A 600 W servo motor bolts to its machine through this part, which also carries the front bearing; 20,000 are needed a year. Measured from the mounting face, the machine side is a 50 h7 pilot 3 mm high and four 5.5 mm holes on a 70 mm circle in a 60 mm square, with M5 screws entering from behind. A 35 x 11 mm bearing starts 1 mm behind the face, held by a 1.5 mm retaining ring and a 0.1 mm shim, and a 19.5 mm shaft collar turns ahead of it without touching. The motor frame, bored 55 mm to a depth of 4 mm, with an O-ring of 1 mm cord in its mouth that seals on this part, butts on 9.5 mm behind the face and is drawn up by four M3 bolts at radius 31.5 mm, at 31° and every 90° on seen from behind, whose tips end 1.5 mm behind the face. Windings begin at 15.5 mm. The bearing brings 294 N across and up to 240 N forward.

The part joins a square plate, a pilot, a bearing seat and a spigot, so at 20,000 a year I die-cast it in A380, turn the fits and the mounting face, and drill the holes.

- The bearing boss is 41 mm across, and its draft brings it down to 40.75 mm at the retaining ring's 37 mm groove. That leaves 3 mm of wall round the seat and 1.9 mm over the retaining ring's groove. It ends at 15 mm, just short of the windings.
- A cored pocket round the boss avoids a thick lump. Its floor is 3.5 mm behind the mounting face, and six ribs tie boss to rim.
- The bearing pushes forward on a shoulder between 30 and 35 mm diameter.
- The collar runs in a 20.5 mm bore, 0.5 mm clear all round.
- The spigot is 54.98 mm across and 3.5 mm long, with a lead-in.
- The M3 threads go right through the 9.5 mm of plate and neck, so 8 mm engage.
- Behind the plate the corners are cut back to 5 mm round each mounting hole, which clears an 8.5 mm screw head.

CAD program (build123d, mm):

```python
"""Front flange."""

from functools import cache
from math import cos, radians, sin, sqrt, tan
from build123d import *

SIDE, FLANGE_T, FLANGE_R = 60, 6, 4.5
PILOT_D, PILOT_H = 49.99, 3  # 50 h7, as on all 60 mm servo flanges
MOUNT_R, MOUNT_HOLE = 35, 5.5  # four M5 bolts on a 70 mm circle
RECESS_D, RECESS_Z, GAP_D = 25, -1, 20.5
EDGE_BREAK = 0.3  # on the rim of the mounting face, the 5.5 mm holes and the recess
RELIEF_R, ARM_R = 5, 1  # corner reliefs, concentric with the mounting holes; edges of the four faces
FRAME_Z = 9.5
TIE_R = 31.5
TIE_ANGLE = 31
TIE_ANGLES = [TIE_ANGLE + 90 * k for k in range(4)]
SPIGOT_D = 54.98
SPIGOT_L = 3.5
STOCK, DRAFT, CORE_DRAFT, LEAD_IN = 0.5, 1, 2.5, 0.3
FRONT_BEARING, FRONT_BEARING_Z = (15, 35, 11, 21.4), 1  # 6202
CLIP_Z = FRONT_BEARING_Z + FRONT_BEARING[2]
CLIP_D = 37
CLIP_GROOVE = 1.6
FRONT_BOSS_D, FRONT_BOSS_Z, FRONT_RELIEF_D, FLANGE_FLOOR_Z, FLANGE_ROOM_D = 41, 15, 30, 3.5, 51.4
RIBS, RIB_W, RIB_Z, ROOT_R = 6, 2.4, 10, 0.5
UP = (Align.CENTER, Align.CENTER, Align.MIN)


def polar(r, angle):
    return r * cos(radians(angle)), r * sin(radians(angle))


def circle_of(r, angles, z=0):
    return [Pos(*polar(r, a), z) for a in angles]


def slope(angle, length):
    return tan(radians(angle)) * length


def half_section(points, rounded=(), radius=0.8):
    """A face of (radius, z) points to revolve about Z; the corners listed are rounded."""
    with BuildSketch(Plane.XZ) as section:
        Polygon(*points, align=None)
        if rounded:
            fillet([section.vertices().sort_by_distance((*points[k], 0))[0] for k in rounded], radius)
    return section.sketch


def body_outline(z=0, side=SIDE, relief=RELIEF_R, edge=ARM_R):
    """The square with its four corners cut back for the mounting bolts."""
    arm = MOUNT_R / sqrt(2) - relief
    with BuildSketch(Plane.XY.offset(z)) as outline:
        Rectangle(side, side)
        with GridLocations(2 * arm + SIDE, 2 * arm + SIDE, 2, 2):
            RectangleRounded(SIDE, SIDE, relief, mode=Mode.SUBTRACT)
        fillet([v for v in outline.vertices() if max(abs(v.X), abs(v.Y)) > side / 2 - 0.01], edge)
    return outline.sketch


def spigot_cut(face, way):
    """What the lathe takes off for a shoulder at face and a spigot that points along way."""
    r, far = SPIGOT_D / 2, face + way * SPIGOT_L
    return half_section([(SIDE, face), (r, face), (r, far - way * LEAD_IN), (r - LEAD_IN, far), (SIDE, far)])


@cache
def front_flange_casting():
    spigot, bore, end = SPIGOT_D / 2 + STOCK, FRONT_BEARING[1] / 2 - STOCK, FRAME_Z + SPIGOT_L
    room, boss, gap = FLANGE_ROOM_D / 2, FRONT_BOSS_D / 2, GAP_D / 2 - STOCK
    with BuildPart() as casting:
        with BuildSketch():
            RectangleRounded(SIDE, SIDE, FLANGE_R)
        plate = casting.pending_faces[0]
        extrude(amount=FLANGE_T, taper=DRAFT)
        fillet([e for e in casting.faces().sort_by(Axis.Z)[-1].edges()], ARM_R)
        extrude(plate, amount=-STOCK, taper=DRAFT)
        extrude(body_outline(), amount=FRAME_Z + STOCK, taper=DRAFT)
        revolve(half_section([(0, -PILOT_H), (PILOT_D / 2 + STOCK - 0.1, -PILOT_H), (PILOT_D / 2 + STOCK, 0), (spigot, FRAME_Z), (spigot - 0.15, end),
                              (boss, end), (boss, FRONT_BOSS_Z), (0, FRONT_BOSS_Z)]), Axis.Z)
        # room round the bearing boss
        lean = slope(CORE_DRAFT, end - FLANGE_FLOOR_Z)
        revolve(half_section([(boss + lean, FLANGE_FLOOR_Z), (room - lean, FLANGE_FLOOR_Z), (room, end), (room, FRONT_BOSS_Z), (boss - 0.2, FRONT_BOSS_Z)], rounded=(0, 1)), Axis.Z, mode=Mode.SUBTRACT)
        with BuildSketch(Plane.XY.offset(FLANGE_FLOOR_Z - 0.5)):
            with PolarLocations((room + boss) / 2, RIBS):
                Rectangle(room - boss + 2, RIB_W)
        extrude(amount=RIB_Z - FLANGE_FLOOR_Z, taper=CORE_DRAFT)
        fillet([e for e in casting.edges(Select.NEW) if (e @ 0.5).Z < RIB_Z - 1], ROOT_R)
        # cored bore and recess
        lip = FRONT_BEARING_Z
        revolve(half_section([(0, -PILOT_H), (RECESS_D / 2 - 0.3, -PILOT_H), (RECESS_D / 2 - STOCK, RECESS_Z - STOCK), (gap, RECESS_Z - STOCK), (gap - 0.1, 0), (gap, lip + STOCK),
                              (bore - 0.3, lip + STOCK), (bore + 0.25, FRONT_BOSS_Z), (0, FRONT_BOSS_Z)], rounded=(6,)), Axis.Z, mode=Mode.SUBTRACT)
    return casting.part


@cache
def make_front_flange():
    pilot, seat = PILOT_D / 2, FRONT_BEARING[1] / 2
    with BuildPart() as flange:
        add(front_flange_casting())
        revolve(half_section([(SIDE, 0), (pilot, 0), (pilot, LEAD_IN - PILOT_H), (pilot - LEAD_IN, -PILOT_H), (SIDE, -PILOT_H)]), Axis.Z, mode=Mode.SUBTRACT)
        revolve(spigot_cut(FRAME_Z, 1), Axis.Z, mode=Mode.SUBTRACT)
        revolve(half_section([(0, -PILOT_H), (RECESS_D / 2 + EDGE_BREAK, -PILOT_H), (RECESS_D / 2, EDGE_BREAK - PILOT_H), (RECESS_D / 2, RECESS_Z), (GAP_D / 2, RECESS_Z),
                              (GAP_D / 2, FRONT_BEARING_Z - STOCK), (FRONT_RELIEF_D / 2, FRONT_BEARING_Z - STOCK), (FRONT_RELIEF_D / 2, FRONT_BEARING_Z), (seat, FRONT_BEARING_Z),
                              (seat, FRONT_BOSS_Z - LEAD_IN), (seat + LEAD_IN, FRONT_BOSS_Z), (0, FRONT_BOSS_Z)]), Axis.Z, mode=Mode.SUBTRACT)
        with Locations((0, 0, CLIP_Z)):
            Cylinder(CLIP_D / 2, CLIP_GROOVE, align=UP, mode=Mode.SUBTRACT)
        with PolarLocations(MOUNT_R, 4, 45):
            Hole(MOUNT_HOLE / 2)
        face = flange.faces().filter_by(Plane.XY).filter_by_position(Axis.Z, -0.1, 0.1)[0]
        chamfer([e for e in face.edges() if (e @ 0.5).length > pilot + 1], EDGE_BREAK)
        with Locations(*circle_of(TIE_R, TIE_ANGLES)):
            Hole(3 / 2)
    return flange.part


result = make_front_flange()
```
